- Seals the joint between a fan's outlet and an exhaust duct that is lowered past it during assembly.
- Datum: the duct's centre line across, the fan's underside for height.
- Fan outlet: outside from −9.4 to 9.5 mm across and 0 to 15.5 high; opening from −8.2 to 9.1 across and 1.2 to 14.3 high.
- Duct mouth: a U, 22.3 mm wide outside with 1.5 mm side walls. Its floor is 1.6 mm thick, with its underside at −1.0. It is open at the top, under a ceiling at 18.7.
- Faces stand 2.1 mm apart.
- The duct's open part above the fan has to be shut as well.
- Up to 3,000 Pa, warm filtered air, some vibration.
- 60,000 a year.

The two faces are narrow and never quite parallel, so the seal has to be soft. Self-adhesive foam, cut with a steel-rule die, sticks to the duct and comes down with it.

A 3 mm sheet in the 2.1 mm gap is squeezed by 30 %. That takes up moulding errors without pushing hard on the fan.

That takes a face on both sides of the foam, and the plain U gives one only along the floor, where it overlaps the fan's outlet by 0.6 mm. At the sides the outlet lies 0.1 to 0.3 mm inside the duct's walls, and along the top the duct has no face at all, so there the foam would give way into the duct and the joint could leak. Two changes are therefore asked of the neighbours, and the seal depends on both:

- Of the duct's designer: a lip inside the mouth, 1.5 mm long in the direction of the air, that thickens the side walls inward to 3 mm over their full height and the floor upward to 2.4 mm.
- Of the upper shell's designer: a rib under the ceiling, 4.4 mm deep, 15.7 mm wide and 1.5 mm thick, flush with the mouth. It stands between the thickened walls with 0.3 mm of play on each side and backs the upper strip.

Lip and rib end where the gasket's opening begins, so they back the whole width of the fan's rim: 1.2 mm at the floor, the top and one side, and 0.4 mm at the other side, where the rim is no wider. The gasket is stuck on once the duct is screwed in under the ceiling. Its upper strip then sticks to the rib, which would otherwise catch on the adhesive on its way in.

The outline is 22.3 mm wide, like the duct, and runs from −1.6 to 18.4. Its upper strip is 4.1 mm high and closes the duct above the fan, stopping 0.3 mm short of the ceiling. The other three sides are 3 mm wide, so the strip doesn't tear when it is peeled off its liner.

The opening is 16.3 × 12.9 mm and centred across the duct, which the fan's outlet isn't quite. The price is an edge of foam, with the duct's lip behind it, that stands about 0.9 mm into the air on one side of the outlet.

The model, in CadQuery:

```python
"""Duct gasket."""

import cadquery as cq

CEILING_Z = 68.2
FAN_Z = 49.5
FAN_H = 15.5
DUCT_X0 = -63.3
DUCT_X1 = -41
DUCT_GASKET_T = 3


def plate(x0, x1, y0, y1, r, thickness):
    """A rectangle with corners of radius r, drawn out to the thickness."""
    return (
        cq.Workplane("XY")
        .center((x0 + x1) / 2, (y0 + y1) / 2)
        .rect(x1 - x0, y1 - y0)
        .extrude(thickness)
        .edges("|Z")
        .fillet(r)
    )


def make_duct_gasket():
    """Between the fan's outlet and the duct; it also shuts the duct above the fan.
    Drawn lying flat: Y is the height over the fan's underside, Z = 0 the side that sticks to the duct."""
    half = (DUCT_X1 - DUCT_X0) / 2
    blank = plate(-half, half, -1.6, CEILING_Z - 0.3 - FAN_Z, 0.6, DUCT_GASKET_T)
    return blank.cut(plate(3 - half, half - 3, 1.4, FAN_H - 1.2, 0.6, DUCT_GASKET_T))


result = make_duct_gasket()
```
